- Rear half of a tilting camera housing under a drone's nose. The front half carries lens and electronics.
- Datum: the tilt axis along x, with the lens looking along +z. The halves meet at z = 0. Sizes in mm.
- Front half: 21.4 wide and 16 high at the seam, walls 1.
- The cheeks that it turns in start at x = ±11.7 and have 4.2 bores. A rubber ring of 1.2 cord on a 4 mm journal goes between housing and cheek at +x, and is squeezed by a fifth to a quarter to hold the angle.
- A 0.7 lead must leave at +x without being bent by tilting.
- Travel: level to straight down, 90°. At -x, beyond the cheek's wall, fixed ribs stand 0.92 from the axis. They start 3.4 behind it for level and 3 above it for straight down.
- A thumb pushes the face, 8.5 from the axis, with 10 N.
- 200,000 a year.

Splitting the housing on the tilt axis lets each half carry half of both trunnions, so neither mould needs a slide. This half is a hollow ABS drum of 8 mm radius with 1 mm walls, so it keeps its distance from the mount as it turns.

The trunnions are 4 mm across. The one at +x has a 1.8 mm bore along the axis, half of it here, and the lead in it only twists. The collar there leaves 0.9 mm for the rubber ring. The other collar runs 0.05 mm from its cheek.

A flag on the solid trunnion meets the ribs at both ends of travel. It reaches 5 mm out and is 4.3 wide and 1.8 thick. The worst case is straight down, with the rib bearing on the flag's tip: the thumb's 85 N mm puts 17 N there, 3.2 mm from the root, and 17 x 3.2 / 2.3 = 24 MPa.

Two tongues inside the seam line up the front half in y for gluing. Nothing lines it up along x, so the gluing jig must hold both halves flush at their ends, x = ±10.7.

CAD program (CadQuery, mm):

```python
"""Camera back."""

import cadquery as cq

WALL = 1.0
RIB = 0.9
DRAFT, RIB_DRAFT = 1.0, 0.6
CHEEK_X = 11.7
CAMERA_HALF = 10.7
CAMERA_R = 8
TRUNNION_D = 4
TRUNNION_X = (-17.5, 13.6)
RING_GAP = 0.9
FLAG_R = 5
FLAG_T = 1.8
FLAG_W = 4.3
LEAD_BORE = 1.8  # the camera's lead leaves along the tilt axis, through the trunnion at +x


def rod_x(d, x0, x1):
    return cq.Workplane("YZ", origin=(x0, 0, 0)).circle(d / 2).extrude(x1 - x0)


def camera_back_body(inset):
    half, r = CAMERA_HALF - inset, CAMERA_R - inset
    drum = rod_x(2 * r, -half - 0.2, half + 0.2).edges("%CIRCLE").fillet(3.2 - inset)
    block = (
        cq.Workplane("YX", origin=(0, 0, inset))
        .rect(24, 2 * half)
        .extrude(12 + inset, taper=DRAFT)
    )
    return drum.intersect(block)


def trunnions():
    """The halves of both trunnions and their collars on the back's side of the seam."""
    start = CAMERA_HALF - 0.6
    axles = (
        rod_x(TRUNNION_D, -start, TRUNNION_X[0])
        .union(rod_x(TRUNNION_D, start, TRUNNION_X[1]))
        .union(rod_x(6.4, start, CHEEK_X - RING_GAP))
        .union(rod_x(6.4, -start, 0.05 - CHEEK_X))
    )
    return axles.intersect(cq.Workplane("XY").box(60, 18, 9).translate((0, 0, -4.5)))


flag = (
    cq.Workplane("YX", origin=(TRUNNION_X[0] + FLAG_W / 2, 0, -1))
    .rect(FLAG_T, FLAG_W)
    .extrude(FLAG_R - 1, taper=RIB_DRAFT)
)

back = (
    camera_back_body(0)
    .union(trunnions())
    .union(flag)
    .cut(camera_back_body(WALL))
    .cut(rod_x(LEAD_BORE, 0, TRUNNION_X[1] + 1))
)

for s in (-1, 1):  # tongues that locate the front
    tongue = [
        (s * (CAMERA_R - 0.6), -1.6),
        (s * (CAMERA_R - 0.6), -0.01),
        (s * (CAMERA_R - WALL - 0.1), -0.01),
        (s * (CAMERA_R - WALL - 0.3), 1.2),
        (s * (CAMERA_R - WALL - 0.3 - RIB), 1.2),
        (s * (CAMERA_R - WALL - 0.4 - RIB), -4.4),
        (s * (CAMERA_R - WALL - 0.7), -4.4),
    ]
    back = back.union(cq.Workplane("YZ", origin=(1, 0, 0)).polyline(tongue).close().extrude(6))

result = back
```
